Thin arm tubes on a drone, 28 mm in the bore, need backing from inside where they are held, and one piece should serve both places. At the hub, two clamps 8 mm wide grip the tube 14 and 60 mm from its end; an M3 screw enters from above at 60 mm, and lift bends the tube there with 22.7 N·m. At the motor, a split neck grips the last 34 mm, and a blind rivet set 20 mm from the end swells to 4.6 mm against the tube's inner wall. A wire loom 10 mm thick runs through both. That makes 2,400 pieces a year, glued in and left for life.

The two holes lie 60 mm from one tube end and 20 mm from the other. A liner 60 + 20 = 80 mm long with one hole therefore fits both places flush with the tube's end, simply turned round. At the hub it also reaches 16 mm past the outer clamp, so the bare tube begins away from the clamp's edge.

I saw it from roll-wrapped laminate tube, so liner and arm stretch alike. It is 27.8 mm outside, for 0.1 mm of glue all round, with a 1 mm wall that doubles what the clamps squeeze. The 25.8 mm bore passes the loom easily.

The hole is 7 mm, in one wall only. The rivet must swell against the arm tube and not the liner, and 7 mm leaves 1.2 mm round its tail, enough for a liner that settles slightly off in its glue.

The part in build123d (millimetres):

```python
"""Tube doubler."""

from build123d import *

BOND = 0.2  # glue line between doubler and arm tube, on diameter: epoxy with spacer beads
ARM_D = 30
TUBE_WALL = 1
ARM_BORE = ARM_D - 2 * TUBE_WALL
DOUBLER_L = 80
CROSS_HOLE_AT = 20
DOUBLER_WINDOW = 7  # clears rivet and root screw, however the doubler settles in its glue
DOUBLER = (ARM_BORE - BOND, DOUBLER_L, [(DOUBLER_L - CROSS_HOLE_AT, 1, DOUBLER_WINDOW)])


def tube(d, length, holes):
    """A tube along z from 0, with its cross holes."""
    with BuildPart() as piece:
        with BuildSketch():
            Circle(d / 2)
            Circle(d / 2 - TUBE_WALL, mode=Mode.SUBTRACT)
        extrude(amount=length)
        for at, side, hole_d in holes:
            with BuildSketch(Plane.YZ):
                with Locations((0, at)):
                    Circle(hole_d / 2)
            extrude(amount=side * d, mode=Mode.SUBTRACT)
    return piece.part


result = tube(*DOUBLER)
```
